In a robot's elbow a motor pinion drives a hollow reducer through one spur gear, which is yours. The pinion has 24 teeth of module 1.5, at 20°, 18 mm wide, and its axis is 78 mm from yours. The gear sits on the reducer's input sleeve: a 59.96 mm spigot, 5 mm long, and a flat flange with four M5 threads on a 76 mm circle. A cable tube runs through the middle. The room round the gear is 130 mm across, and its floor is 18 mm from the flange. The pinion's teeth run from 2 to 20 mm off that floor.

At the joint's peak the gear passes 22 N·m, and it turns at up to 1,070 rpm, both ways, in grease. The reducer behind it divides any play by 36.6. Plan on 400 a year.

The centre distance fixes the count: 2 × 78 / 1.5 − 24 = 80 teeth, a step of 3.33:1. The gear is 123 mm over the teeth, so it clears the room by 3.5 mm.

At 60 mm radius, 22 N·m is 370 N on the teeth. Over a 14 mm face that is roughly 40 to 50 MPa of bending, which is low; wear under constant reversing matters more. So the gear is 16MnCr5, turned, hobbed and case hardened, with the 60 mm bore ground afterwards so that the teeth run true on the spigot.

A width of 14 mm keeps the teeth inside the pinion's 18 and leaves 4 mm to the floor. The four screw heads are sunk 5.5 mm, so nothing sticks out into that gap. Each tooth is 0.09 mm thin, to leave play for grease and warmth; the reducer divides it by 36.6.

CAD program (CadQuery, mm):

```python
"""J3 centre gear."""

import math
import cadquery as cq

CLEARANCE = {3: 3.4, 4: 4.5, 5: 5.5, 6: 6.6, 8: 9, 10: 11, 12: 13.5, 16: 18}
COUNTERBORE = {3: 6.5, 4: 8, 5: 9.5, 6: 11, 8: 14.5, 10: 17.5, 12: 20, 16: 30}
LEAD_IN = 0.5
BACKLASH = 0.06  # of the module, by which each tooth is thinned; the reducer behind the gear divides the play


def tip(gear):
    module, teeth = gear
    return module * (teeth + 2)


def polar(r, angle):
    return r * math.cos(math.radians(angle)), r * math.sin(math.radians(angle))


J3_WHEEL = (1.5, 80)  # module, teeth
J3_CENTRE_GEAR = (60, 14)  # bore, length


def gear_outline(gear):
    """Involute teeth of 20 degrees; one tooth is centred on +X."""
    module, teeth = gear
    pitch_r, step = module * teeth / 2, 360 / teeth
    base_r, root_r, tip_r = pitch_r * math.cos(math.radians(20)), pitch_r - 1.25 * module, tip(gear) / 2

    def unwound(r):
        return math.degrees(math.tan(math.acos(base_r / r)) - math.acos(base_r / r))

    half_tooth = step / 4 - math.degrees(BACKLASH / teeth) + unwound(pitch_r)
    radii = [root_r + (tip_r - root_r) * t for t in (0, 0.15, 0.4, 0.7, 1)]
    foot = half_tooth - unwound(root_r)
    outline = cq.Workplane("XY").moveTo(*polar(root_r, -foot))
    for middle in (k * step for k in range(teeth)):
        a, b = [[polar(r, middle + way * (half_tooth - unwound(r))) for r in radii] for way in (-1, 1)]
        outline = (
            outline.spline(a[1:], includeCurrent=True)
            .threePointArc(polar(tip_r, middle), b[-1])
            .spline(b[-2::-1], includeCurrent=True)
            .threePointArc(polar(root_r, middle + step / 2), polar(root_r, middle + step - foot))
        )
    return outline.close()


bore, length = J3_CENTRE_GEAR

# A gear with its bore
piece = (
    gear_outline(J3_WHEEL)
    .moveTo(0, 0)
    .circle(bore / 2)
    .extrude(length)
    .edges("%CIRCLE")
    .edges(cq.selectors.RadiusNthSelector(0))
    .chamfer(LEAD_IN)
)

# Centre screws
result = (
    piece.faces(">Z")
    .workplane(origin=(0, 0, 0))
    .polarArray(76 / 2, 45, 360, 4)
    .cboreHole(CLEARANCE[5], COUNTERBORE[5], 5.5)
)
```
